- Two such caps help to fix each tilting ring of a drone to its pivots, one at each end of the tilt axis. The same part must serve both ends.
- Datum: ring centre, y along the tilt axis, z = 0 in the middle of the ring's sheet.
- The ring is 3.2 mm thick and spans 102 to 119 mm radius here. The cap lies on one face; a pivot clamp lies on the other.
- M3 pan-head screws, 12 mm long with heads 2.4 mm high, go from the cap through the ring at x = ±16.4, y = 109.6, into 4 mm inserts that begin at z = -1.6.
- The pivot clamp's flange begins at y = 120.25. Inside, turning parts reach 96 mm radius.
- Loads: 4.9 N of thrust and up to 0.5 N m about y.
- Forty a year; mass on the ring slows the tilt.

The cap spreads the screws' pull over the ring. At full torque that pull is small: 0.5 N m over 32.8 mm between the screws is 15 N each. A light shell is enough.

It is a curved band, 18.5 mm wide with round ends, that follows the ring at 110.8 mm radius. That keeps it clear of the flange outside and the turning parts inside. It is 6.4 mm high and hollow toward the sheet, with 1.3 mm walls and an 8.6 mm boss round each screw.

The heads sit in counterbores 2.4 mm deep, so they end flush. From that seat a 12 mm screw reaches z = -6.4, through the whole insert.

Filament-printed ABS suits forty small shells. The flat outer face lies on the printer's bed and the hollow opens upward, so the shell needs no support. The two counterbores do: each head's seat is a ledge 1.3 mm wide that hangs 2.4 mm above the bed. Print a small support in each and pick it out afterwards, so that the heads sit flat. The outer face has a 12 x 7 mm window.

The model, in build123d:

```python
"""Clamp cap."""

import math
from build123d import *

SHEET = 3.2
HALF = SHEET / 2
WALL = 1.3  # printed shells
M3_CLEAR = 3.4
M3_HEAD_BORE = 6
M3_BOSS = 8
CLAMP_R, CLAMP_W, CLAMP_H, CLAMP_X, CLAMP_SEAT = 110.8, 18.5, 8, 16.4, 5.6
WINDOW_L, WINDOW_W, HORN_WINDOW_Y, AXLE_WINDOW_Y = 12, 3.5, 105.5, 109  # windows in the clamps


def on_circle(radius, x):
    return x, math.sqrt(radius**2 - x**2)


def bow(radius, x, width):
    """A round-ended band that follows a ring across the y axis."""
    with BuildSketch() as sketch:
        SlotArc(Edge.make_three_point_arc(on_circle(radius, x), (0, radius), on_circle(radius, -x)), width)
    return sketch.sketch


def bow_ends(radius, x):
    return [on_circle(radius, x), on_circle(radius, -x)]


def layer(sketch, z0, z1, mode=Mode.ADD):
    extrude(Pos(0, 0, z0) * sketch, amount=z1 - z0, dir=(0, 0, 1), mode=mode)


def block(x0, x1, y0, y1, z0, z1, mode=Mode.ADD):
    with Locations(((x0 + x1) / 2, (y0 + y1) / 2, (z0 + z1) / 2)):
        Box(abs(x1 - x0), abs(y1 - y0), abs(z1 - z0), mode=mode)


def posts(points, d, z0, z1, mode=Mode.ADD):
    with Locations(*[(x, y, (z0 + z1) / 2) for x, y in points]):
        Cylinder(d / 2, abs(z1 - z0), mode=mode)


def holes(points, d, z0, z1):
    posts(points, d, z0, z1, Mode.SUBTRACT)


def screw_holes(points, z0, seat, z1):
    """Clearance holes from z0, counterbored from z1 down to the heads' seat."""
    holes(points, M3_CLEAR, z0, z1)
    holes(points, M3_HEAD_BORE, seat, z1)


def clamp_shell():
    """Half a clamp on the middle ring, hollow toward the sheet."""
    layer(bow(CLAMP_R, CLAMP_X, CLAMP_W), HALF, CLAMP_H)
    layer(bow(CLAMP_R, CLAMP_X, CLAMP_W - 2 * WALL), HALF, CLAMP_H - WALL, Mode.SUBTRACT)
    posts(bow_ends(CLAMP_R, CLAMP_X), M3_BOSS + 0.6, HALF, CLAMP_H)


def clamp_window(y0, y1):
    block(-WINDOW_L / 2, WINDOW_L / 2, y0 - WINDOW_W / 2, y1 + WINDOW_W / 2, CLAMP_H - WALL, CLAMP_H, Mode.SUBTRACT)


with BuildPart() as cap:
    clamp_shell()
    clamp_window(HORN_WINDOW_Y, AXLE_WINDOW_Y)
    screw_holes(bow_ends(CLAMP_R, CLAMP_X), HALF, CLAMP_SEAT, CLAMP_H)

result = cap.part
```
